When a robot's lower arm overruns, this block catches it. It sits on the inner face of a cast wall, about 26 to 30 mm thick, beside the arm; the wall can be drilled and is reached from outside. Measure from the shoulder axis and that face.

- Two bought buffers, 25 across and 40 high with M8 x 10 studs, bear the blow. Their tops lie on planes through the axis, 36° to either side of the block's centre line, 98 from the axis and 13 from the wall.
- The arm's hub has a radius of 82 next to the wall, and 92 from 28 off the wall. Its lugs sweep out to 111.
- On one side the wall ends in a straight edge, which the block may not pass. It runs 88 from the axis at its nearest, and closes on the block's centre line outward at 31.5°.
- A 30 x 17 x 17 limit switch with two M3 screws, 10 apart and 14 behind its sensing face, looks at the hub from a radius of 100, on the centre line. The dogs it senses run 36 from the wall.

Each blow ends at 8.1 kN, and the block may not shift. One per robot, 400 a year.

Everything lies in one flat profile, so the stop is cut by laser from 25 mm S235, then tapped, tumbled and blackened. That thickness takes the 25 mm buffers on its edge, 0.5 clear of the wall, and puts the switch on its free face at the height of the dogs.

Two edges, each 31 long over their rounded corners, stand 40 back from the 36° planes, so the lugs meet the buffers squarely. Between them the inner edge is 89 from the axis, about 7 clear of the hub.

Two M10 screws from outside hold the block, and two 10 mm dowels, 46 apart, take the blow. The worse buffer's line passes 20 mm from the middle of the dowels, which puts up to 7.6 kN on one of them: 7,600 / 78.5 = 97 MPa in shear. Their holes are reamed through wall and block together, so both dowels share the load, but the block then belongs to that wall.

The part in CadQuery (millimetres):

```python
"""Shoulder stop. The z axis is the shoulder's, and x the block's centre line; the free face lies at z = 0, and the wall's face at z = 25."""

import math
import cadquery as cq

PITCH = {3: 0.5, 4: 0.7, 5: 0.8, 6: 1, 8: 1.25, 10: 1.5, 12: 1.75, 16: 2}
SIDES = (-1, 1)  # of the block's centre line


def outline(points):
    """The closed outline with corners (x, y, radius)."""
    arcs = []
    for before, here, after in zip([points[-1], *points], points, [*points[1:], points[0]]):
        p, r = cq.Vector(*here[:2]), here[2]
        a, b = (cq.Vector(*before[:2]) - p).normalized(), (cq.Vector(*after[:2]) - p).normalized()
        half = a.getAngle(b) / 2
        run = r / math.tan(half)
        arcs.append((p + a * run, p + (a + b).normalized() * (r / math.sin(half) - r), p + b * run))
    profile = cq.Workplane("XY").moveTo(arcs[-1][2].x, arcs[-1][2].y)
    for start, middle, end in arcs:
        profile = profile.lineTo(start.x, start.y).threePointArc(middle, end)
    return profile.close()


def blind_tap(d, depth, above=1, point=140, runout=3):
    """What a blind tapped hole clears. Its thread begins at the origin, with z out of the metal."""
    r, core = d / 2, (d - PITCH[d]) / 2
    drilled = depth + runout * PITCH[d]
    tip = drilled + core * math.tan(math.radians(90 - point / 2))
    return (
        cq.Workplane("XZ")
        .polyline([(0, above), (r, above), (r, -depth), (core, -depth), (core, -drilled), (0, -tip)])
        .close()
        .revolve(360, (0, 0, 0), (0, 1, 0))
        .val()
    )


J2_STOP_HALF = 36
J2_STOP_R = 98
J2_STOP_T = 25
PAD_BUFFER = (25, 40, 8, 10)  # diameter, height, thread and stud
END_SWITCH_R = 100
J2_STOP_TAPS = [(127, -24), (147, -6)]
J2_STOP_PINS = [(127, 9), (148, -32)]  # dowels take the blow; their holes are reamed through wall and stop together, with the stop screwed on
J2_STOP_TURNS = {s: cq.Location((0, 0, 0), (0, 0, 1), s * J2_STOP_HALF) for s in SIDES}
J2_BUFFER_TAPS = [
    J2_STOP_TURNS[s] * cq.Location((J2_STOP_R, -s * PAD_BUFFER[1], J2_STOP_T / 2 - 0.5), (1, 0, 0), -s * 90)
    for s in SIDES
]
J2_STOP_FACES = [
    [(*(J2_STOP_TURNS[s] * cq.Location((J2_STOP_R + r, -s * PAD_BUFFER[1], 0))).toTuple()[0][:2], 2) for r in (-17, 14)]
    for s in SIDES
]
J2_STOP_OUTLINE = [*J2_STOP_FACES[0], (128, -43, 10), (160, -43, 8), (160, 2, 10), *J2_STOP_FACES[1][::-1]]  # from (160, 2) to the buffer's seat it follows the wall's edge
END_SWITCH_TAPS = [cq.Location((END_SWITCH_R + 14, s * 5, 0), (1, 0, 0), 180) for s in SIDES]

stop = (
    outline(J2_STOP_OUTLINE)
    .extrude(J2_STOP_T)
    .faces(">Z")
    .workplane(origin=(0, 0, J2_STOP_T))
    .pushPoints(J2_STOP_TAPS + J2_STOP_PINS)
    .hole(10)
)

buffer_tap = blind_tap(PAD_BUFFER[2], PAD_BUFFER[3] + 1)
for at in J2_BUFFER_TAPS:
    stop = stop.cut(cq.Workplane(obj=buffer_tap.moved(at)))

switch_tap = blind_tap(3, 9)
for at in END_SWITCH_TAPS:
    stop = stop.cut(cq.Workplane(obj=switch_tap.moved(at)))

result = stop
```
